We need the lower half of the gearbox that drives a toy car's two rear wheels separately. Datum: the middle of the axle line; x left, y to the tail, z up, in mm. The lid meets you at z 0.

Left train: a 130 motor (can 20 diameter, 15 over flats, 25 long, bosses of 10 behind and 6 in front) on y 9.75, its front face at x 14.4. The 2 mm half axle is on y 0, from x 14.6 outward to a wheel centred at x 41.5. A 2 × 14 gear pin is on y −9.75, from x 13.7. The gears reach 7.6 from their axes and fill x 16.1 to 24.9. The right train is the same, turned half round about z.

Four chassis posts of 4.6 diameter stand at x ±29.8, y ±15, with their tops at z −1.5. A 2.3 thread-forming screw goes down through the lid and you into each. The chassis floor is at z −11.2. A wheel carries about 1.5 N and 0.04 N m at its peak.

Everything that turns lies on one plane, so I split the box there. Every seat becomes a half bore open at the top, and the ABS moulding leaves its tool in a straight pull, without side cores.

Each motor is held by half seats for its two bosses. The can has up to 0.15 to spare at each flat, so the bosses set the gear centres. The gear pins lie in blind seats of 2.05 and need no fixing. Each half axle runs in a 2.12 seat nearly 8 mm long outside the gears, close to the wheel that loads it. The chamber is 8.3 deep, 0.7 more than the gears need.

A 2 mm flange, 66 × 38.4, ties it together. Two 2.2 dowels on it place the lid. From below, the chassis posts enter 4.7 recesses, 0.5 deep, so the box finds its place before the screws go in. The motor housings reach z −11.1, just clear of the floor.

The model, in build123d:

```python
"""Drive gearbox tray. Here z counts from the ground: the axle line and the split, the brief's z 0, lie at z 16.5."""

from math import acos, radians, sin, tan
from build123d import *

WALL = 1.2
DRAFT = 1.0
CLEAR_D = 2.6
BOSS_D = 4.6
PIN_D = 2.0
DOWEL_D = 2.2
POST_SEAT = 0.5
AXLE_Z = 16.5
MODULE = 0.5
PINION_TEETH, DRIVE_TEETH, LIFT_TEETH = 10, 29, 34
DRIVE_STEP, LIFT_STEP = (MODULE * (PINION_TEETH + z) / 2 for z in (DRIVE_TEETH, LIFT_TEETH))
MOTOR_D = 20
MOTOR_FLATS = 15
MOTOR_L = 25
DRIVE_CHAMBER_X, DRIVE_MOTOR_X, DRIVE_SHAFT_X, DRIVE_SHAFT_L = (15.9, 25.2), 14.4, 13.7, 14
DRIVE_SCREW, DRIVE_DOWEL, FLANGE = (29.8, 15), (29.8, 7.6), 2
SHAFT_SEAT_D, SHAFT_END_ROOM = 2.05, 0.3  # gear shafts lie in blind seats, which take ISO 2338's longest pin
REAR_AXLE_X = 14.6


def spot(axis, u, v, h):
    """The point at (u, v) of a sketch across an axis, h along it. Sketches across x are (y, z), across y (x, z), across z (x, y)."""
    return Vector({"x": (h, u, v), "y": (u, h, v), "z": (u, v, h)}[axis])


def rect(u0, u1, v0, v1, r=0):
    return [(u0, v0, r), (u1, v0, r), (u1, v1, r), (u0, v1, r)]


def inset(corners, d):
    """The outline moved inward by d. A corner is (u, v) or (u, v, radius)."""
    pts = [Vector(*p[:2]) for p in corners]
    way = 1 if sum(a.cross(b).Z for a, b in zip(pts, pts[1:] + pts[:1])) > 0 else -1
    out = []
    for k, p in enumerate(pts):
        a, b = (p - pts[k - 1]).normalized(), (pts[(k + 1) % len(pts)] - p).normalized()
        q = p + Vector(-a.Y - b.Y, a.X + b.X) * (way * d / (1 + a.dot(b)))
        r = corners[k][2] if len(corners[k]) > 2 else 0
        out.append((q.X, q.Y, r and max(r - d * way * (1 if a.cross(b).Z > 0 else -1), 0.2)))
    return out


def outline(points, radii):
    """A closed wire through the points, its corners rounded."""
    ends = []
    for k, (p, r) in enumerate(zip(points, radii)):
        a, b = (points[k - 1] - p).normalized(), (points[(k + 1) % len(points)] - p).normalized()
        half = acos(max(a.dot(b), -1)) / 2
        ends.append((p + a * (r / tan(half)), p + (a + b).normalized() * (r / sin(half) - r), p + b * (r / tan(half))) if r else (p, None, p))
    edges = []
    for (start, mid, end), after in zip(ends, ends[1:] + ends[:1]):
        if mid is not None:
            edges.append(Edge.make_three_point_arc(start, mid, end))
        edges.append(Edge.make_line(end, after[0]))
    return Wire(edges)


def sketch(axis, corners, h):
    return outline([spot(axis, *p[:2], h) for p in corners], [p[2] if len(p) > 2 else 0 for p in corners])


def prism(axis, corners, a, b, draft=DRAFT):
    """The outline extruded from a to b; the draft narrows it toward b."""
    if not draft:
        return Solid.extrude(Face(sketch(axis, corners, a)), spot(axis, 0, 0, b - a))
    return Solid.make_loft([sketch(axis, corners, a), sketch(axis, inset(corners, abs(b - a) * tan(radians(draft))), b)], ruled=True)


def rib(axis, corners, a, b, base, lean=1, draft=DRAFT):
    """The outline extruded from a to b across the mould's pull: it is that thick where its coordinate number `lean` is `base`, and thins away from there."""
    thin = [abs(p[lean] - base) * tan(radians(draft)) * (1 if b > a else -1) for p in corners]
    radii = [p[2] if len(p) > 2 else 0 for p in corners]
    return Solid.make_loft([outline([spot(axis, *p[:2], h + s * t) for p, t in zip(corners, thin)], radii) for h, s in ((a, 1), (b, -1))], ruled=True)


def post(axis, at, d, a, b, draft=0.6):
    """A round boss, peg or hole of diameter d at a; the draft narrows it toward b."""
    plane, length = Plane(spot(axis, *at, a), z_dir=spot(axis, 0, 0, b - a)), abs(b - a)
    if not draft:
        return Solid.make_cylinder(d / 2, length, plane)
    return Solid.make_cone(d / 2, d / 2 - length * tan(radians(draft)), length, plane)


def bore(axis, at, d, a, b):
    return post(axis, at, d, a, b, 0)


def flipped(shape):
    return shape.mirror(Plane.YZ)


def pair(*shapes):
    return [*shapes, *map(flipped, shapes)]


def opposite(*shapes):
    """Each shape, and the same turned half round about z."""
    return [*shapes, *(shape.rotate(Axis.Z, 180) for shape in shapes)]


def cut(*shapes):
    add(list(shapes), mode=Mode.SUBTRACT)


def vault(y0, y1, height, x0, x1, r, z=0):
    """Half of a gearbox's chamber, standing on the split at z; a negative height hangs it below."""
    lean = abs(height) * tan(radians(DRAFT))
    return rib("x", [(y0, z), (y0 + lean, z + height, r), (y1 - lean, z + height, r), (y1, z)], x0, x1, z, draft=0.6)


def drive_half(way):
    """What the drive gearbox's lid (way 1) and tray (way -1) have in common. The right train is the left one turned half round."""
    y, z, flats = DRIVE_STEP, AXLE_Z, MOTOR_FLATS / 2 + 0.15
    (x0, x1), back = DRIVE_CHAMBER_X, DRIVE_MOTOR_X - MOTOR_L - 0.1
    with BuildPart() as half:
        add(prism("z", rect(-33, 33, -19.2, 19.2, 1.5), z, z + way * FLANGE, 0))
        add(pair(vault(-19.15, 19.15, way * 9.5, x0 - 1.3, x1 + WALL, 7, z), vault(-2.6, 2.6, way * 2.8, 26, 32.9, 1.8, z)))
        add(opposite(vault(y - flats - WALL, y + flats + WALL, way * (MOTOR_D / 2 + 1.1), back - WALL, x0 - 0.7, 4.2, z), vault(y - 6.3, y + 6.3, way * 6.3, 0.7 - x0, back, 5.6, z)))
        cut(*pair(vault(-18, 18, way * 8.3, x0, x1, 6, z)))
        # each motor is piloted by its two bosses
        cut(*opposite(vault(y - flats, y + flats, way * (MOTOR_D / 2 + 0.05), back, DRIVE_MOTOR_X + 0.15, 3.2, z), bore("x", (y, z), 10.1, back - 2, 0), bore("x", (y, z), 6.05, 0, x0 + 1)))
        cut(*opposite(bore("x", (-y, z), SHAFT_SEAT_D, DRIVE_SHAFT_X - SHAFT_END_ROOM, DRIVE_SHAFT_X + DRIVE_SHAFT_L + SHAFT_END_ROOM)))
        cut(*pair(bore("x", (0, z), PIN_D + 0.12, REAR_AXLE_X - 0.2, 34), *(bore("z", (DRIVE_SCREW[0], s * DRIVE_SCREW[1]), CLEAR_D, z - 3, z + 3) for s in (1, -1))))
    return half.part


def dowel(at, z):
    """It stands on a tray's split, and is tapered at its tip."""
    return bore("z", at, DOWEL_D, z, z + 1.5) + post("z", at, DOWEL_D, z + 1.5, z + FLANGE - 0.1, 35)


z = AXLE_Z - FLANGE
with BuildPart() as tray:
    add([drive_half(-1), *opposite(dowel(DRIVE_DOWEL, AXLE_Z))])
    cut(*pair(*(bore("z", (DRIVE_SCREW[0], s * DRIVE_SCREW[1]), BOSS_D + 0.1, z, z + POST_SEAT) for s in (1, -1))))

result = tray.part
```
